Design the large gear that turns a toy quadcopter's rotor shaft. Heights run up from the face of the shaft's head.

- Shaft: head 3.4 mm across, then a 2.1 mm knurl up to 5.4 mm. The gear is pressed down to the head.
- Pinion: nylon, 9 teeth, module 0.3, 20 degrees, profile shift +0.5, from 0 to 4.6 mm high, on centres of 9.75 mm. The ratio is 56 to 9.
- Bush above: 4 mm across, its face at 6.0 mm. Thrust of 0.5 N presses the gear's hub against it. Leave 0.2 mm of float.
- Motor holder above the rim: underside at 5.0 mm.
- Collar below: 5.5 mm bore, 7 mm outside, top at 1.5 mm.
- Free radius in the pod: 10.7 mm.
- Torque 5 mN m at 6,500 rpm.
- Low weight matters; 400,000 a year.

The hub rubs on a bronze bush and the teeth run dry, which suits acetal. Moulding gives teeth and hub in one shot.

The 56 teeth take a shift of -0.5, which balances the pinion's and keeps the centres at 9.75 mm. The tip circle is 17.1 mm. Tooth force is 5 mN m / 8.4 mm = 0.6 N, so a 2 mm face is ample. Inside the rim the web is only 0.9 mm thick, with six 2.2 mm holes to save weight.

The hub is 5.8 mm long and stops 0.2 mm short of the bush, at the same 4 mm diameter. Its lower end is 4.8 mm across. That leaves a margin outside the shaft's head for the mould's gates, so their marks can't lift the gear off its seat. It still turns freely in the collar. The 2.04 mm bore is 0.06 mm under the knurl.

CAD program (CadQuery, mm):

```python
"""Main gear. The rotor's axis is z, and the face of the shaft's head lies at z = 37."""

import math
import cadquery as cq

DRAFT = 0.8
MODULE = 0.3
GEAR_TEETH = 56
SHIFT = 0.5
BACKLASH = 0.1
GEAR_TOOTH = (1.05, 1.2)
GEAR_Z = (39, 41)
GEAR_HUB_Z = (37, 42.8)
GEAR_HUB_D = (4.8, 4)  # below, the hub is wider than the shaft's head, so that its gates lie outside the seat
KNURL_D = 2.1
GEAR_BORE = KNURL_D - 0.06


def pin(d, tip, root, draft=DRAFT):
    """A boss or core pin along z: d across at its tip, with draft toward its root."""
    way = 1 if root > tip else -1
    height = abs(root - tip)
    return cq.Workplane(obj=cq.Solid.makeCone(
        d / 2, d / 2 + height * math.tan(math.radians(draft)), height, cq.Vector(0, 0, tip), cq.Vector(0, 0, way)
    ))


def lead_in(d, z, way, size=0.3):
    """The chamfer at the mouth of a bore that runs from z along way."""
    return cq.Workplane(obj=cq.Solid.makeCone(
        d / 2 + size + 0.1, d / 2 - 0.1, size + 0.2, cq.Vector(0, 0, z - 0.1 * way), cq.Vector(0, 0, way)
    ))


def involute(plane, teeth, shift, tooth, phase=0):
    """A gear's outline with one tooth centred on that angle."""
    pitch, angle = MODULE * teeth / 2, math.radians(20)
    base, root, tip = pitch * math.cos(angle), pitch + MODULE * (shift - tooth[1]), pitch + MODULE * (shift + tooth[0])

    def inv(r):
        a = math.acos(min(base / r, 1))
        return math.tan(a) - a

    def half(r):
        thickness = MODULE * (math.pi / 2 + 2 * shift * math.tan(angle)) - BACKLASH / 2
        return thickness / (2 * pitch) + inv(pitch) - inv(r)

    def at(r, a):
        return r * math.cos(a), r * math.sin(a)

    low = max(base, root)
    mid = (low + tip) / 2
    start = math.radians(phase)
    outline = plane.moveTo(*at(root, start - half(low)))
    for k in range(teeth):
        a = start + 2 * math.pi * k / teeth
        if k > 0:
            outline = outline.lineTo(*at(root, a - half(low)))
        if root < base:
            outline = outline.lineTo(*at(low, a - half(low)))
        outline = (
            outline.threePointArc(at(mid, a - half(mid)), at(tip, a - half(tip)))
            .lineTo(*at(tip, a + half(tip)))
            .threePointArc(at(mid, a + half(mid)), at(low, a + half(low)))
        )
        if root < base:
            outline = outline.lineTo(*at(root, a + half(low)))
    return outline.close()


middle = sum(GEAR_Z) / 2
base_plane = cq.Workplane("XY", origin=(0, 0, GEAR_Z[0]))
gear = involute(base_plane, GEAR_TEETH, -SHIFT, GEAR_TOOTH, phase=180).extrude(GEAR_Z[1] - GEAR_Z[0])
for way in (1, -1):
    gear = gear.cut(pin(14, middle + way * 0.45, middle + way * 2))
for d, z in zip(GEAR_HUB_D, GEAR_HUB_Z):
    gear = gear.union(pin(d, z, middle))

holes = cq.Workplane("XY", origin=(0, 0, GEAR_Z[0])).polarArray(4.3, 0, 360, 6).circle(1.1).extrude(2)
bore = (
    cq.Workplane("XY", origin=(0, 0, GEAR_HUB_Z[0]))
    .circle(GEAR_BORE / 2)
    .extrude(GEAR_HUB_Z[1] - GEAR_HUB_Z[0])
)

result = gear.cut(holes).cut(bore).cut(lead_in(KNURL_D, GEAR_HUB_Z[0], 1, 0.2))
```
